A robot arm on a rover turns on a hollow vertical spindle, and this part holds the spindle's bearings in the frame. Take the top face of the frame's 6.35 mm plate as zero. The plate has a 105.3 mm hole and six M5 threads on a 118 mm circle.

The two ball bearings are 75 × 95 × 10 mm. The spindle's shoulder fixes the upper one's top at +16.5 mm, and the collar of a gear screwed to the spindle's foot fixes the lower one's underside at −31.5 mm. The deck above starts at +20 mm, and the rest of the gear turns just below −34 mm.

The arm tilts the spindle with up to 63 N m and turns slowly, at 30° a second. Sand gets this far, so the top face must offer a seat for a felt ring. Two a year.

The bearings' seats decide this part: they must be round and in line, so I turn it from hollow 6061-T6 bar. With 38 mm between bearing centres, the 63 N m becomes 1,660 N on each seat.

The body is 105 mm across, a close fit in the plate's hole, and leaves a 5 mm wall round the seats. Each seat is 94.98 mm, a light press, and is open at its end of the body, so the bearings go in from above and below. Between them the bore narrows to 91 mm, which gives each outer ring a 2 mm shoulder.

A 6 mm flange, 130 mm across, rests on the plate and takes six M5 screws from above. The plate thus carries the load between the two bearings. The body ends level with the upper bearing, and its flat rim carries the felt.

CAD program (CadQuery, mm):

```python
"""Turret housing. z is the height above the ground; the plate's top face, the brief's zero, lies at z = 386.52."""

import cadquery as cq

SHEET = 1.52
THICK_PLATE = 6.35
LEAD_IN = 0.5
TIGHT = 0.02
CLEAR = {3: 3.4, 4: 4.5, 5: 5.5}
BEARINGS = {"6004": (20, 42, 12), "6804": (20, 32, 7), "6904": (20, 37, 9), "NA4902": (15, 28, 13), "3002": (15, 32, 13), "30202": (15, 35, 11.75), "6815": (75, 95, 10)}
FLOOR_Z = 162
PROFILE = 20
POST_L = 203
LOW_Z = FLOOR_Z + SHEET + PROFILE / 2
HIGH_Z = LOW_Z + PROFILE + POST_L
ARM_PLATE_Z = HIGH_Z - PROFILE / 2 - THICK_PLATE
TURRET_D, TURRET_FLANGE_D, TURRET_FLANGE_T, TURRET_CIRCLE, TURRET_Z = 105, 130, 6, 118, (355, 403)


def bearing_seat(size):
    """Its diameter and depth."""
    return BEARINGS[size][1] - TIGHT, BEARINGS[size][2]


seat, width = bearing_seat("6815")
(low, high), r, flange = TURRET_Z, TURRET_D / 2, ARM_PLATE_Z + THICK_PLATE
flange_r, flange_top = TURRET_FLANGE_D / 2, flange + TURRET_FLANGE_T

result = (
    cq.Workplane("XZ")
    .polyline([
        (seat / 2 + LEAD_IN, low),
        (r - 1, low),
        (r, low + 1),
        (r, flange),
        (flange_r - LEAD_IN, flange),
        (flange_r, flange + LEAD_IN),
        (flange_r, flange_top - LEAD_IN),
        (flange_r - LEAD_IN, flange_top),
        (r, flange_top),
        (r, high - LEAD_IN),
        (r - LEAD_IN, high),
        (seat / 2 + LEAD_IN, high),
        (seat / 2, high - LEAD_IN),
        (seat / 2, high - width),
        (45.5, high - width),
        (45.5, low + width),
        (seat / 2, low + width),
        (seat / 2, low + LEAD_IN),
    ])
    .close()
    .revolve(360, (0, 0), (0, 1))
    .copyWorkplane(cq.Workplane("XY", origin=(0, 0, flange_top)))
    .polarArray(TURRET_CIRCLE / 2, 30, 360, 6)
    .hole(CLEAR[5], TURRET_FLANGE_T)
)
```
